In a robot's finger, one actuator bends the knuckle, and a link must make the second joint bend along with it. We need that link for the short fingers and the thumbs: six a robot, 180 a year.

With the finger straight, and measured from the knuckle's axis:
- Fixed pin, 2 mm: 4.06 mm toward the palm, 3.72 mm toward the wrist.
- Fingertip's pin, 2 mm: 4.06 mm toward the back of the hand, 36.28 mm toward the fingertip.
- Between them the link runs inside the first finger link, in a slot 2 mm wide and 11.6 mm deep.
- Two 3 mm joint pins cross that slot: one on the knuckle's axis, the second joint's 40 mm toward the fingertip.

Gripping pushes on the link with up to 150 N. Any looseness at the pins shows several times over at the fingertip, so keep it small.

The pins are √(8.11² + 40²) = 40.8 mm apart, and a straight bar between them stays inside the slot. At 2.8 mm wide it clears the joint pins by 0.3 mm at the closest, so it can't grow much wider. I laser-cut it from 1.2 mm stainless 304, which leaves 0.4 mm on each side in the slot and needs no coating that would wear off at the pins.

Gripping compresses the link, so buckling settles the section. The bar is 2.8 mm wide: its second moment in the thin direction is 2.8 × 1.2³/12 = 0.40 mm⁴, and it would buckle at about 460 N, three times the load. The same section in nylon would fail far below 150 N.

Eyes are 4.8 mm across. Their holes are reamed to 2.02 mm after cutting, since a laser-cut hole is too rough and uneven for a pivot with 0.02 mm of play. On the pin the pressure is 150/(2 × 1.2) = 63 MPa.

The part in CadQuery (millimetres):

```python
"""Short coupling link, drawn flat: the origin is the fixed pin, not the knuckle's axis, and x runs to the fingertip's pin."""

import math
import cadquery as cq

FINGER_TRAVEL = 85
PHALANX = {"Short": 40, "Long": 48}
COUPLER = 5.5
LINK_T = 1.2
LINK_PIN = 2
PIN_PLAY = 0.02


def swung(r, angle):
    """(y, z) of a pin that lies r to the palm's side of a joint in the middle of the finger's travel, at an angle from there."""
    return r * math.cos(math.radians(angle)), abs(r) * math.sin(math.radians(angle))


ANCHOR_PIN = swung(COUPLER, -FINGER_TRAVEL / 2)  # the fixed pin, from the knuckle's axis
TIP_PIN = swung(-COUPLER, -FINGER_TRAVEL / 2)  # on the fingertip, from its joint


def link_length(phalanx):
    return math.dist(ANCHOR_PIN, (TIP_PIN[0], TIP_PIN[1] + phalanx))


phalanx = PHALANX["Short"]

length = link_length(phalanx)
ends = [(0, 0), (length, 0)]

bar = cq.Workplane("XY").center(length / 2, 0).rect(length, 2.8).extrude(LINK_T / 2, both=True)
eyes = cq.Workplane("XY").pushPoints(ends).circle(2.4).extrude(LINK_T / 2, both=True)
pins = cq.Workplane("XY").pushPoints(ends).circle((LINK_PIN + PIN_PLAY) / 2).extrude(LINK_T, both=True)

result = bar.union(eyes).cut(pins)
```
